A bracket hangs one corner of a drone's load frame on a landing leg. The datum is the middle of the frame beam's front face, at mid-height; sizes run left as seen from the front, up and back.
- Beam: 25 mm square, M5 bolts through its front face at 174 and 246 left.
- Leg: 25 mm square tube in front of the bracket. Its rear face leans 12.5° from upright, with the top towards the back, and the leg spreads outward as it goes down.
- The leg's M5 bolts cross that rear face at (248.2 left, 102.3 up, 15.9 back), (260.3, 54.9, 5.4) and (265.6, 34.1, 0.7).
- Load: a quarter of hose, converters and frame, about 250 N down.
- Outdoors, wet.
- 100 a year.

The bracket has to lie flat on two faces that differ by 12.5°. One laser-cut sheet with a single bend does that, without welding or milling. I choose 5052-H32, 3 mm thick, which bends well and stands the weather.

The bend runs 16.5 mm above the datum, 4 mm clear of the beam's top. Below it, the foot lies on the beam and reaches inward to take the bolt at 174. Above it, the leaf follows the leg's rear face. It is 72 mm wide at the bend and narrows to 23 mm round the top bolt, since the leg is only 25 mm wide.

The beam bolts' middle lies about 48 mm inboard of the leg bolts, so 250 N also twists the bracket in its own plane with 12 N m. The beam bolts are 72 mm apart and take that as 170 N each, which is little for M5.

The model, in CadQuery:

```python
"""Left gusset. The finished part's origin lies on the foot's front face, at the middle of the bend:
248 mm left of the brief's datum, 16.5 mm above it and 3 mm in front of it. Its x runs left, y up and z back."""

import math
import cadquery as cq

CLEAR = {3: 3.4, 4: 4.5, 5: 5.5, 6: 6.6, 8: 8.2, 10: 10.5}
ARM_Z = 616
PLATE_T, BAY_H = 2, 66
FLOOR_Z = ARM_Z - BAY_H / 2
BELLY_Z = FLOOR_Z - PLATE_T
LEG_TOP = (223, 258)
LEG_LEAN = 12.5
LEG_SPLAY = 14.0
BAR = 25
LEG_GUSSET = (104, 154, 176)
BEAM_Y = 271
BEAM_Z = 377.5
BEAM_FACE = BEAM_Y + BAR / 2
GUSSET_T, GUSSET_BOLTS, GUSSET_EDGES, GUSSET_KNEE = 3, (174, 246), (212, 284), 150


def leg_frame(side):
    """A front leg, running down -z, with y square to the plane of both front legs."""
    return (
        cq.Location((0, -LEG_TOP[1], BELLY_Z), (1, 0, 0), -LEG_LEAN)
        * cq.Location((side * LEG_TOP[0], 0, 0), (0, 1, 0), -side * LEG_SPLAY)
    )


def leg_face_z(y, back):
    """The height at which a face of the front legs, back from their axes, passes y."""
    lean = math.radians(LEG_LEAN)
    return BELLY_Z - (back / math.cos(lean) - LEG_TOP[1] - y) / math.tan(lean)


GUSSET_BACK = GUSSET_T * 2 * math.tan(math.radians(LEG_LEAN / 2))
GUSSET_BEND_Z = leg_face_z(-BEAM_FACE - GUSSET_T, BAR / 2) - GUSSET_BACK

side = -1
thickness = GUSSET_T
half = (GUSSET_EDGES[1] - GUSSET_EDGES[0]) / 2
middle = side * sum(GUSSET_EDGES) / 2
place = cq.Location(
    cq.Plane(origin=(middle, -BEAM_FACE - GUSSET_T, GUSSET_BEND_Z), xDir=(-1, 0, 0), normal=(0, 1, 0))
)
to_leaf = (
    place
    * cq.Location((0, 0, 2 * thickness), (1, 0, 0), LEG_LEAN)
    * cq.Location((0, 0, -2 * thickness))
).inverse


def on_leaf(down):
    """A point on the back of the leg, in the flat leaf's x and y."""
    spot = to_leaf * leg_frame(side) * cq.Location((0, BAR / 2, -down))
    return spot.toTuple()[0][:2]


# Its foot lies on the beam, and its leaf on the back of a leg.
toe = middle - side * (GUSSET_BOLTS[0] - 10)
beam = BEAM_Z - GUSSET_BEND_Z
bottom, toe_top = beam - (BAR - 2) / 2, beam + (BAR - 2) / 2
foot = (
    cq.Workplane("XY")
    .polyline([(toe, bottom), (half, bottom), (half, 0), (-half, 0), (-half, toe_top), (toe, toe_top)])
    .close()
    .pushPoints([(middle - side * x, beam) for x in GUSSET_BOLTS])
    .circle(CLEAR[5] / 2)
    .extrude(thickness)
    .edges("|Z")
    .edges("<Y")
    .fillet(4)
)

# The bend has an inside radius of one thickness.
bend = (
    cq.Workplane("XZ")
    .moveTo(0, thickness / 2)
    .rect(2 * half, thickness)
    .revolve(LEG_LEAN, (0, 2 * thickness), (1, 2 * thickness))
)

bolts = [on_leaf(s) for s in LEG_GUSSET]
(x, top), knee = bolts[0], on_leaf(GUSSET_KNEE)
leaf = (
    cq.Workplane("XY")
    .polyline([
        (-side * half, 0),
        (side * half, 0),
        (knee[0] + side * 13, knee[1]),
        (x + side * 14, top + 10),
        (x - side * 9, top + 10),
    ])
    .close()
    .pushPoints(bolts)
    .circle(CLEAR[5] / 2)
    .extrude(thickness)
    .edges("|Z")
    .edges(">Y")
    .fillet(5)
    .rotate((0, 0, 2 * thickness), (1, 0, 2 * thickness), LEG_LEAN)
)

result = foot.union(bend).union(leaf)
```
